A clear suction chamber stands on a tank's neck and lets its oil down through this part, which also gives the outlet valve its seat. Heights are from the neck's top. The neck has a 42 mm bore and a mouth 44.4 mm across that tapers at 15° per side. A union nut with a 40.7 mm hole presses down at +4 mm, and its M48 × 1.5 thread, 46.5 mm inside, must pass over the part. The chamber's base begins at +12 mm with an M36 × 1.5 female thread 10 mm long. From below, a flat rubber face 28 mm across closes at −17.5 mm with 40 N, against 23 N of vacuum. Its rod is 8 mm thick there, its 12 mm upper end is fitted through from below, and a 24 mm cross pin above must not pass. The chamber may be pushed with 200 N at +440 mm. Oil is at 80 °C; 3,000 a year.

Every face but those of two small drilled holes is round about one axis, so the part is turned from 6061 aluminium bar in one piece.

An 18 mm bore lets the 12 mm rod end through, stops the 24 mm pin, and leaves 204 mm² for oil around the 8 mm rod. At the foot stands a lip 1 mm wide and 1.5 mm high. On that narrow ring 40 N gives 40 / 60 mm² = 0.67 MPa, enough to press into the rubber. Against the vacuum 40 − 23 = 17 N is left, or 17 / 60 mm² = 0.28 MPa, which still seals, as the vacuum itself is only 23 N / 284 mm² = 0.08 MPa. A wide flat face would spread the force thin.

Above, a 41.8 mm spigot carries an O-ring groove 10 mm down, in the neck's straight bore. The 15° cone centres the chamber and takes its weight. A 45.6 mm collar passes through the nut's thread, yet catches under its 40.7 mm hole.

The M36 stud is 11 mm long with a relief at its shoulder, where the side push gives 85 N m / 3,520 mm³ = 24 MPa. Two 4 mm holes in the foot take a pin spanner.

The model, in CadQuery:

```python
"""Union tail. Its cone seats and its spigot seals in the neck; the lip at its foot is the poppet's seat"""

from math import radians, tan
import cadquery as cq

M36F = (36, 1.5, 34.5)
NECK_BORE = 42
NECK_MOUTH = 44.4
CHAMBER_CONE = 15
CHAMBER_NECK_Z = 686
DRILL_POINT = 31
CHAMBER_Z = 731
BASE_DEEP = 33
TAIL_BORE = 18
TAIL_IN = 16
TAIL_SEAL_Z = -10
TAIL_COLLAR = 4
SEAT_H = 1.5


def slope(degrees):
    return tan(radians(degrees))


def turned(*points):
    """Revolves the outline of (r, z) about z."""
    return cq.Workplane("XZ").polyline(points).close().revolve(360, (0, 0), (0, 1))


def groove(d0, d1, z, width):
    return cq.Workplane("XY", origin=(0, 0, z - width / 2)).circle(d1 / 2).circle(d0 / 2).extrude(width)


def stud(thread, z0, z1):
    """A male thread from the shoulder at z0 to its chamfered tip at z1, with a relief."""
    r, p = thread[0] / 2, thread[1]
    root, relief = r - 0.7 * p, z0 + round(1.5 * p + 0.2, 1)
    return turned((0, z0), (root, z0), (root, relief), (r, relief), (r, z1 - 0.7 * p), (root, z1), (0, z1))


def drill(size, depth):
    """A drilled hole; size is its diameter."""
    r = size / 2
    return turned((0, 0), (r, 0), (r, depth), (0, depth + r * slope(DRILL_POINT)))


def on_cone(r, cone):
    """The point at that radius on the cone in a neck's mouth, which seats the union tail"""
    return r, (r - NECK_MOUTH / 2) / slope(cone)


TAIL_TOP = CHAMBER_Z - BASE_DEEP - CHAMBER_NECK_Z
TAIL_HOLES = [(0, y, -TAIL_IN) for y in (-14.5, 14.5)]  # for a pin spanner

r, lip = NECK_BORE / 2 - 0.1, TAIL_BORE / 2 + 1
tail = (
    turned((0, -TAIL_IN - SEAT_H), (lip, -TAIL_IN - SEAT_H), (lip, -TAIL_IN), (r - 1, -TAIL_IN), (r, 1 - TAIL_IN),
           on_cone(r, CHAMBER_CONE), on_cone(22.8, CHAMBER_CONE),
           (22.8, TAIL_COLLAR), (20, TAIL_COLLAR), (20, TAIL_TOP), (0, TAIL_TOP))
    .union(stud(M36F, TAIL_TOP, TAIL_TOP + 11))
    .cut(groove(38, 44, TAIL_SEAL_Z, 3.4))
    .faces(">Z").workplane(origin=(0, 0, 0)).hole(TAIL_BORE)
)
for at in TAIL_HOLES:
    tail = tail.cut(drill(4, 5).translate(at))

result = tail
```
